In a toy car's gear train this gear takes torque from a cross shaft and speeds up the rear axle three times. Distances are measured outward from the frame's outer face.
- Shaft: plain steel, 2.5 mm, chamfered 0.25 mm at its end, which stands 10.8 mm out. The gear must turn with it and be fitted by hand with a light hammer.
- Mating pinion: ABS, 20 teeth, module 0.7, 20° pressure angle, 28.1 mm away, toothed from 1.3 to 13.2 mm out.
- Room: a recess 44.6 mm across, whose floor is 0.7 mm out.
- Torque 60 N mm at peak, at about 200 rpm.
- Light, and worth looking at, since it is in plain view.
- 50,000 a year.

Three times the speed of a 20-tooth pinion means 60 teeth. At module 0.7 that is 43.4 mm over the tips, which fits the recess. The tooth force is only 60 / 21 = 2.9 N, so a 4 mm face is ample. I mould the gear in acetal, which runs well against ABS.

Three spokes 2.9 mm thick carry a rim about 2.8 mm deep under the teeth. They save weight and leave the gear open to view. The mould is gated on the hub, so the rim fills evenly through the spokes.

The hub is longer than the face. It starts 0.3 mm from the frame and grips the shaft over about 10 mm, with 0.06 mm of interference on the diameter. The shaft is plain, so friction alone carries the torque. The bore is stretched by 0.06 / 2.5 = 2.4%. Once the acetal has relaxed to a modulus of about 900 MPa, a hub twice the shaft's diameter still presses with about 0.024 x 900 / 2 = 11 MPa. On 79 mm² of shaft, at a friction of 0.15 and a radius of 1.25 mm, that holds about 160 N mm, against the 60 needed. The hole is blind for the shaft, so the builder simply drives it home.

CAD program (CadQuery, mm):

```python
"""Spoked gear. z points outward from the inner face of the teeth, 1.5 mm out from the frame's outer face; names in _X count from the middle of the car."""

from math import acos, atan2, cos, degrees, pi, radians, sin, tan
import cadquery as cq


def polar(centre, radius, angle):
    return (centre[0] + radius * cos(radians(angle)), centre[1] + radius * sin(radians(angle)))


def swung(origin, angle, point):
    """A point of a link whose origin and angle are given."""
    return polar(polar(origin, point[0], angle), point[1], angle + 90)


DRAFT = 0.6
GRIP_FIT = 0.06
MODULE = 0.7
BACKLASH = 0.08
SPOKED_Z = 60
SPOKED_X = 55.5
SPOKED_W = 4
SPOKED_RIM = 17.3
SPOKE_T = 2.9
LAYSHAFT_D = 2.5
LAYSHAFT_L = 25
LAYSHAFT_X = 39.8
RAIL_X = 54


def taper(length, draft=DRAFT):
    return abs(length) * tan(radians(draft))


def turned(profile):
    """A body of revolution from its half section (radius, length)."""
    return cq.Workplane("XZ").polyline(profile).close().revolve(360, (0, 0, 0), (0, 1, 0))


def teeth(count, module=MODULE):
    """The outline of an involute spur gear, 20 degrees, with a tooth on x."""
    pitch = module * count / 2
    base, root, tip = pitch * cos(radians(20)), pitch - 1.25 * module, pitch + module
    involute = lambda r: tan(acos(min(base / r, 1))) - acos(min(base / r, 1))
    half = lambda r: degrees((pi * module / 2 - BACKLASH) / 2 / pitch + involute(pitch) - involute(r))
    spot = lambda r, angle: polar((0, 0), r, angle)
    middle = (root + tip) / 2
    wire = cq.Workplane("XY").moveTo(*spot(root, -half(root)))
    for k in range(count):
        mid = 360 * k / count
        wire = (
            wire.threePointArc(spot(middle, mid - half(middle)), spot(tip, mid - half(tip)))
            .lineTo(*spot(tip, mid + half(tip)))
            .threePointArc(spot(middle, mid + half(middle)), spot(root, mid + half(root)))
            .lineTo(*spot(root, mid + 360 / count - half(root)))
        )
    return wire.close()


rim = SPOKED_RIM


def star(inset=0):
    """The sketch of the three spokes, their sides set in by inset."""
    slope = atan2(3.4 * sin(radians(60)) - 1.5, rim + 1 - 3.4 * cos(radians(60)))
    side = 1.5 - inset / cos(slope)
    valley = 3.4 - inset / sin(radians(60) + slope)
    points = []
    for k in range(3):
        points += [
            swung((0, 0), 120 * k, (rim + 1, -side)),
            swung((0, 0), 120 * k, (rim + 1, side)),
            polar((0, 0), valley, 120 * k + 60),
        ]
    return (
        cq.Sketch()
        .polygon(points + points[:1])
        .vertices(cq.selectors.BoxSelector((-5, -5, -1), (5, 5, 1)))
        .fillet(9 + inset)
    )


# toothed rim, its bore stepped just above the spokes
step = SPOKE_T + 0.05
gear = teeth(SPOKED_Z).extrude(SPOKED_W).cut(
    turned([
        (0, 0),
        (rim, 0),
        (rim - taper(step, 1), step),
        (rim + 0.3 - taper(SPOKED_W - step, 1), step),
        (rim + 0.3, SPOKED_W),
        (0, SPOKED_W),
    ])
)

# spokes, narrowing towards z = 0
spokes = (
    cq.Workplane("XY")
    .placeSketch(star(taper(SPOKE_T, 1)), star().moved(cq.Location((0, 0, SPOKE_T))))
    .loft(ruled=True)
)

# hub, with a chamfered outer end
inner = RAIL_X + 0.3 - SPOKED_X
tip = 5 / 2 - taper(11 - (SPOKE_T - 0.5))
hub = turned([
    (0, inner),
    (3 - taper(inner), inner),
    (3, 0),
    (2.5, SPOKE_T - 0.5),
    (tip, 11 - 0.4),
    (tip - 0.4, 11),
    (0, 11),
])

# blind bore for the layshaft, with a lead at its mouth
bore = (LAYSHAFT_D - GRIP_FIT) / 2
end = LAYSHAFT_X + LAYSHAFT_L - SPOKED_X
shaft = turned([(0, inner), (bore + 0.3, inner), (bore, inner + 0.3), (bore, end), (0, end)])

result = gear.union(spokes).union(hub).cut(shaft)
```
